Two ball bushings, 24 mm outside and 30 mm long, are pressed into one straight 24 mm bore from opposite ends. We need the stop that both come up against, keeping their centres 33 mm apart.

Midway between them the bore has a groove 25.2 mm in diameter and 3.2 mm wide. The stop has to get there through the 24 mm bore, by hand, before the bushings go in. A 16 mm shaft then runs through the middle and must never touch it. Grease is present, and the temperature runs from −5 to 60 °C. Once the bushings are seated it carries no working load. Quantity: 10,000 a year.

The stop must shrink to pass the bore and open again in the groove, so it is a split ring that springs. Acetal is elastic enough and tolerates grease, and at 10,000 a year a small injection mould suits it.

Its length is 33 − 30 = 3 mm, which sets the pitch directly. At 25 mm outside it stands 0.5 mm into the groove all round, with 0.2 mm of play across and along. Closing from 25 to 24 mm takes π × 1 = 3.1 mm off the circumference, so the split is 4 mm wide.

The 19 mm bore clears the shaft by 1.5 mm and still leaves a broad face for the bushings. The gate sits opposite the split, so the melt meets no weld line. One outer edge is chamfered by 0.3 mm.

CAD program (FreeCAD, mm):

```python
"""Bushing spacer."""

import FreeCAD as App
import Part
from FreeCAD import Vector

EDGE = 0.3  # broken edges and small lead-ins
BUSHING_L = 30
BUSHING_PITCH = 33
SPACER_D, SPACER_BORE, SPACER_SPLIT = 25, 19, 4  # sprung into a groove, it is the shoulder of both bushings
SPACER_L = BUSHING_PITCH - BUSHING_L


def rim(part, d, z):
    """The circular edge of diameter d at height z."""
    return [
        e for e in part.Edges
        if isinstance(e.Curve, Part.Circle)
        and abs(2 * e.Curve.Radius - d) < 1e-3
        and abs(e.Curve.Center.z - z) < 1e-3
    ]


def annulus(d, bore, length):
    return Part.makeCylinder(d / 2, length).cut(Part.makeCylinder(bore / 2, length))


spacer = annulus(SPACER_D, SPACER_BORE, SPACER_L)
spacer = spacer.makeChamfer(EDGE, rim(spacer, SPACER_D, SPACER_L))
split = Part.makeBox(
    SPACER_SPLIT, SPACER_D / 2, SPACER_L,
    Vector(-SPACER_SPLIT / 2, -SPACER_D * 3 / 4, 0),
)
spacer = spacer.cut(split)

result = spacer
Part.show(result)
```
